- Closes the front of a welding robot's wrist and holds the last gear unit in place.
- Datum: the housing's front face, on the tool axis; forwards is positive.
- Housing: 132 mm round with flats 121 mm apart and four corner lugs of 8 mm radius. M4 threads at (±42, ±55), and on a 59 mm radius at 0° and ±22° from top and bottom.
- Gear unit: fixed ring with a pilot 80 × 2.5 mm and eight M3 threads on 86 mm. Its turning output, 74 mm across, reaches 11 mm forwards.
- Tool flange: 104 mm across, turns from 11 mm onwards.
- At zero, a 5 mm gauge key must drop in across the flange's rim on the right side.
- Gear load: 50 N m twist, 74 N m tilt. Spatter, IP54.
- 300 a year.

The gear unit hangs from this plate, so the plate is structure as well as a lid.

Thickness comes from the tool flange, which turns 11 mm ahead of the housing. A 10 mm plate leaves it 1 mm of air. Nothing may stand proud under the flange, so the eight M3 heads are sunk 3.5 mm. The ten M4 screws lie outside the flange's rim and keep plain heads, within reach when the flange is on.

Tilt loads the worst M3 screw with 4 × 74 / (8 × 0.086) = 430 N, and 6.5 mm of metal remains under its head.

The centre is bored to 76 mm, 1 mm clear of the output all round. An 80 mm recess, 3 deep, in the back locates the gear's pilot.

Those recesses lie on both faces, so the plate is milled from 6061-T6 on both sides. The outline follows the housing. A 5 mm slot, 3 deep, takes the gauge key.

The model, in FreeCAD:

```python
"""Wrist plate."""

import math
import FreeCAD as App
import Part
from FreeCAD import Vector

NOTCH_W, NOTCH_DEPTH = 5, 3  # a gauge key drops into two notches when their axis stands at zero
LEAD = 0.5  # lead-in chamfer
CLEAR = {3: 3.4, 4: 4.5, 5: 5.5, 6: 6.6, 8: 9, 10: 11}
WRIST_Y = 60.5
WRIST_R = 66
WRIST_LUGS, WRIST_LUG_R, WRIST_SCREW_R, WRIST_FAN = (42, 55), 8, 59, (-22, 0, 22)
WRIST_PLATE_T = 10
TOOL_D = 104
J6_PILOT = 80
J6_CIRCLE = 86
BOTH = (1, -1)


def polar(r, degrees):
    return r * math.cos(math.radians(degrees)), r * math.sin(math.radians(degrees))


def evenly(count, start=0.0):
    return [start + 360 * k / count for k in range(count)]


def four(a, b):
    return [(a / 2 * i, b / 2 * j) for i in BOTH for j in BOTH]


def arc(centre, r, start, end):
    """The shorter arc round centre from start to end."""
    middle = centre + (start + end - centre * 2).normalize() * r
    return Part.Arc(start, middle, end).toShape()


def flip(p):
    return Vector(-p.x, p.y, 0)


WRIST_POINTS = four(*(2 * v for v in WRIST_LUGS)) + [polar(WRIST_SCREW_R, middle + a) for middle in (90, 270) for a in WRIST_FAN]


def wrist_plate_profile(fillet=4.5):
    """A disc with four lugs, filleted where they meet it, and cut flat at both sides."""
    origin = Vector(0, 0, 0)
    lug = Vector(*WRIST_LUGS, 0)
    out = Vector(lug).normalize()
    aside = Vector(out.y, -out.x, 0)

    # centres of the two fillets beside a lug
    to_disc, to_lug = WRIST_R + fillet, WRIST_LUG_R + fillet
    along = (to_disc**2 + lug.Length**2 - to_lug**2) / (2 * lug.Length)
    off = math.sqrt(to_disc**2 - along**2)
    low, high = out * along + aside * off, out * along - aside * off

    # tangent points on the disc and on the lug
    low_disc, high_disc = low * (WRIST_R / to_disc), high * (WRIST_R / to_disc)
    low_lug = lug + (low - lug) * (WRIST_LUG_R / to_lug)
    high_lug = lug + (high - lug) * (WRIST_LUG_R / to_lug)
    corner = Vector(WRIST_Y, math.sqrt(WRIST_R**2 - WRIST_Y**2), 0)

    # anticlockwise from the right flat over the top and down the left flat
    quarter = [
        (origin, WRIST_R, corner, low_disc),
        (low, fillet, low_disc, low_lug),
        (lug, WRIST_LUG_R, low_lug, high_lug),
        (high, fillet, high_lug, high_disc),
    ]
    half = [arc(*a) for a in quarter]
    half.append(arc(origin, WRIST_R, high_disc, flip(high_disc)))
    half += [arc(flip(centre), r, flip(end), flip(start)) for centre, r, start, end in reversed(quarter)]
    half.append(Part.makeLine(flip(corner), corner * -1))

    other_half = [e.rotated(origin, Vector(0, 0, 1), 180) for e in half]
    return Part.Face(Part.Wire(half + other_half))


casting = wrist_plate_profile().extrude(Vector(0, 0, WRIST_PLATE_T))

# bore, and the pilot seat with its lead-in on the underside
cuts = [
    Part.makeCylinder((J6_PILOT - 4) / 2, WRIST_PLATE_T),
    Part.makeCylinder(J6_PILOT / 2, 3),
    Part.makeCone(J6_PILOT / 2 + LEAD, J6_PILOT / 2, LEAD),
]

# counterbored plate bolts
PLATE_BOLTS = [polar(J6_CIRCLE / 2, a) for a in evenly(8, 22.5)]
for x, y in PLATE_BOLTS:
    cuts.append(Part.makeCylinder(CLEAR[3] / 2, WRIST_PLATE_T, Vector(x, y, 0)))
    cuts.append(Part.makeCylinder(6 / 2, 3.5, Vector(x, y, WRIST_PLATE_T - 3.5)))

for x, y in WRIST_POINTS:
    cuts.append(Part.makeCylinder(CLEAR[4] / 2, WRIST_PLATE_T, Vector(x, y, 0)))

# zero notch, round at its inner end and open at the flat side
floor = WRIST_PLATE_T - NOTCH_DEPTH
notch = Part.makeBox(WRIST_Y + 1 - TOOL_D / 2, NOTCH_W, NOTCH_DEPTH + 1, Vector(-WRIST_Y - 1, -NOTCH_W / 2, floor))
notch = notch.fuse(Part.makeCylinder(NOTCH_W / 2, NOTCH_DEPTH + 1, Vector(-TOOL_D / 2, 0, floor))).removeSplitter()
cuts.append(notch)

result = casting.cut(cuts).removeSplitter()
Part.show(result)
```
